This is one jaw of a robot's gripper for suspect packages and pipes. A crank and a link, each 10 mm thick, carry it and keep it parallel. Zero is the crank's pin; x points to the fingertip, and −y towards the other jaw.

The crank has a 5 mm pin at zero and a round end of 6 mm radius. The link's 5 mm pin is at (22, −8), with a 5.5 mm radius. Both run backward and towards −y, at 18° to the x axis when shut and 88° when open. The pins are 26 mm long and must stay fixed in the jaw. When shut, the gripping faces meet at y = −32.5. Three rubber pads, 9 × 18 × 3, go on each jaw.

It presses with 116 N, and a gripped bar mustn't swing. The same piece should serve both sides. 60 a year.

A bar held between flat faces can swing, so I cut a shallow vee across the jaw at x = 61, with 20° flanks. A pad lies on each flank, and a third on the flat tip for small things. The metal face is at y = −29.5, so the 3 mm pads on the two tips just meet when shut.

Crank and link run in a slot 10.6 mm wide, open towards the other jaw and at the heel, which leaves their whole swing free. The slot's floor at y = 7.5 clears the crank's round end by 1.5 mm. The body is 34 mm high, so each pin is pressed into 7.7 mm of metal on either side of the slot, in 4.98 mm holes.

Towards the tip the height tapers to 18 mm and the back slopes down, so the jaw gets into tight places. Being symmetrical about mid-height, it turns over for the other side. Two millings from 6061-T6 make it: outline first, then slot and tapers.

The model, in CadQuery:

```python
"""Finger."""

from math import acos, atan2, cos, degrees, dist, radians, sin, tan
import cadquery as cq

press_fit = 0.02
grip_module = 1
grip_teeth = 34
grip_gear_at = (97, grip_module * grip_teeth / 2)
grip_link_at = (119, 9)
grip_pin = 5
crank_l = 50
grip_shut = 18
finger_h, finger_tip_h, finger_l, finger_heel, finger_back = 34, 18, 84, 20, 12
finger_knee, finger_taper, finger_belly, slot_floor, slot_w = 32, 45, -15, 7.5, 10.6
pad_t = 3
vee_x, vee_half, vee_slope, vee_root = 61, 11.5, 20, 7.5  # a vee across each finger keeps a bar from swinging
pad_face = -round(grip_gear_at[1] + crank_l * sin(radians(grip_shut)) - pad_t, 1)
finger_link = (grip_link_at[0] - grip_gear_at[0], grip_link_at[1] - grip_gear_at[1])


def polar(radius, angle, centre=(0, 0)):
    return centre[0] + radius * cos(radians(angle)), centre[1] + radius * sin(radians(angle))


def tangents(rounds):
    """The outward direction, in degrees, of the straight from each round (x, y, r) to the next."""
    return [degrees(atan2(b[1] - a[1], b[0] - a[0]) - acos((a[2] - b[2]) / dist(a[:2], b[:2]))) for a, b in zip(rounds, rounds[1:] + rounds[:1])]


def wrap(*rounds):
    """An outline drawn anticlockwise round circles (x, y, r); a negative r is a hollow."""
    ways = tangents(rounds)
    outline = cq.Workplane("XY").moveTo(*polar(rounds[0][2], ways[-1], rounds[0]))
    for k, (x, y, r) in enumerate(rounds):
        sweep = (ways[k] - ways[k - 1]) % 360 - 360 * (r < 0)
        outline = outline.threePointArc(*(polar(r, ways[k - 1] + sweep * part, (x, y)) for part in (0.5, 1)))
        ahead = rounds[(k + 1) % len(rounds)]
        outline = outline.lineTo(*polar(ahead[2], ways[k], ahead))
    return outline.close()


vee_floor, vee_ridge = pad_face + vee_half * tan(radians(vee_slope)), vee_half + 2 * tan(radians(vee_slope / 2))


def finger_outline():
    vee = (vee_x - vee_ridge, pad_face + 2, 2), (vee_x, vee_floor - vee_root / cos(radians(vee_slope)), -vee_root), (vee_x + vee_ridge, pad_face + 2, 2)
    return wrap((3 - finger_heel, finger_back - 5, 3), (0, 0, 7), (finger_link[0], finger_belly + 7, 7), (finger_knee + 2, finger_belly - 10, -10),
                *vee, (finger_l - 2, pad_face + 2, 2), (finger_l - 2, pad_face + 6, 2), (finger_knee, finger_back - 8, 8),
                (3 - finger_heel, finger_back - 3, 3))


finger = finger_outline().extrude(finger_h / 2, both=True)
for side in (-1, 1):
    finger = finger.cut(
        cq.Workplane("XZ")
        .polyline([(finger_taper, side * finger_h / 2), (finger_l, side * finger_tip_h / 2), (finger_l, side * finger_h / 2)])
        .close()
        .extrude(finger_l, both=True)
    )
finger = finger.cut(
    cq.Workplane("XZ")
    .workplane(offset=-slot_floor)
    .slot2D(2 * (finger_knee - 2) + slot_w, slot_w)
    .extrude(finger_l)
)
finger = finger.cut(
    cq.Workplane("XY")
    .pushPoints([(0, 0), finger_link])
    .circle((grip_pin - press_fit) / 2)
    .extrude(finger_h, both=True)
)

result = finger
```
